- Keeps the outer rings of two ball bearings apart in the hub of a drone's motor.
- Bearings: size 6004 (20 x 42 x 12 mm), in a common 42 N7 bore. Their facing sides stand 24 mm apart.
- It may touch the outer rings only. To support them fully, its bore at the ends is at most 38.8 mm.
- A sleeve of 25.4 mm diameter turns inside it with the shaft, and has the same length.
- Load: rotor thrust of up to about 400 N along the axis, either way, since half of the motors hang upside down.
- The motor is open to air, rain and wash water.
- 160,000 a year.

Only the length is critical, because it has to match the inner sleeve's. A plain ring does the job, so I start from drawn 6061 tube of 41.275 mm with a 2 mm wall, and face and part it to 24 mm. Nothing else is machined.

The tube is 0.7 mm smaller than the bore and drops in by hand. Its own bore of 37.3 mm stays below the 38.8 mm limit and clears the turning sleeve by 5.9 mm all round. The wall's section is 247 mm², so 400 N gives 1.6 MPa. Strength doesn't set the wall. Aluminium is light, and stands the wet without a coating.

The model, in CadQuery:

```python
"""Bearing spacer. It is as long as the sleeve between the inner rings. While the shaft is pressed in, a fixture tube under the lower inner ring takes the force, so none of it crosses the balls."""

import cadquery as cq

BEARING_W = 12
BEARING_Z = (52, 88)
SPACERS = {"Bearing": (41.275, 2), "Inner": (25.4, 2.6)}  # tube and wall, between the outer and between the inner rings


def make_ring(outer, inner, length):
    return cq.Workplane("XY").circle(outer / 2).circle(inner / 2).extrude(length)


SPACER_L = BEARING_Z[1] - BEARING_Z[0] - BEARING_W
kind = "Bearing"

d, wall = SPACERS[kind]

result = make_ring(d, d - 2 * wall, SPACER_L)
```
